A bright steel probe, 32 mm across, is driven by friction rollers, which lose grip if it is wet or dusty. This part cleans it just before it enters the rollers, from above and from below. Positions are from the probe's axis.

- It is clamped between a block and a 6 mm guide plate. Two side plates stand at -44 and +25 mm; the other way, block and guide plate reach 35 mm to either side.
- Block opening: 42 mm round. Guide opening: 32.6 × 37 mm.
- M4 screws pass through at -17 mm, 28 mm to either side, and at -37 mm, 9 mm to either side.
- The probe moves both ways at 255 mm/s. As the rollers wear it shifts up to 2.5 mm toward one side.
- Rain, sun, grain dust.
- 480 a year, replaced in service.

For a cheap spare that sees sun and rain I choose 2 mm EPDM sheet, laser cut flat. No mould is needed, and the clamped faces hold it all round.

The hole is 31.4 mm, so the lip presses on the 32 mm probe by 0.3 mm all round. That wipes without using much of the drive's force. Toward the block the rubber is free over 5.3 mm, from the hole to the 42 mm opening, so it can bend and follow the probe.

The outline is 68 × 70 mm with 4 mm corners, 0.5 mm short of each side plate. Four slots of 4.5 × 9.5 mm pass the M4 screws, their long way parallel to the side plates, which is the way the probe shifts.

The weak spot is roller wear. Once the probe has shifted more than 0.3 mm, the lip on the far side begins to lose contact, so cleaning gets worse until the wiper is centred on the probe again. Round holes would fix its place: at the full 2.5 mm the gap there would be 2.5 - 0.3 = 2.2 mm, and rain and dust would pass through to the rollers well before they are worn out. The slots are 4.5 + 2 × 2.5 = 9.5 mm long and let the wiper move 2.5 mm either way, so the same part serves above and below. Each time the probe has shifted 0.3 mm, the screws must be loosened and the wiper centred again, eight times before the rollers are worn out. The two screws at -37 mm also hold a sensor, whose gap to its target is checked before they are tightened.

The part in CadQuery (millimetres):

```python
"""Wiper. Strips dust and rain off the probe before it meets the tyres."""

import cadquery as cq

THICK = 12
CLEAR = {4: 4.5, 5: 5.5, 6: 6.6, 8: 9, 10: 11, 12: 13.5, 16: 17.5}  # clearance holes
CHEEK_X = 156
PROBE_X = 212
PROBE_D = 32
INNER_FACE = CHEEK_X + THICK
OUTER_FACE = 237
SIDE_GAP = OUTER_FACE - INNER_FACE
BLOCK_W = 70
GUIDE_SCREWS = ((-17, -28), (-17, 28))
GUIDE_FLOAT = 2.5  # the probe shifts this far as the rollers wear
WIPER_T, WIPER_GRIP = 2, 0.6
SENSOR_SCREWS = ((-37, -9), (-37, 9))


wiper = (
    cq.Workplane("XY", origin=(INNER_FACE - PROBE_X + 0.5, 0, 0))
    .box(SIDE_GAP - 1, BLOCK_W, WIPER_T, centered=(False, True, False))
    .edges("|Z")
    .fillet(4)
    .faces(">Z")
    .workplane(origin=(0, 0, 0))
    .hole(PROBE_D - WIPER_GRIP)
    .pushPoints(SENSOR_SCREWS + GUIDE_SCREWS)  # slots, to centre the wiper on the probe again
    .slot2D(CLEAR[4] + 2 * GUIDE_FLOAT, CLEAR[4], 90)
    .cutThruAll()
)

result = wiper
```
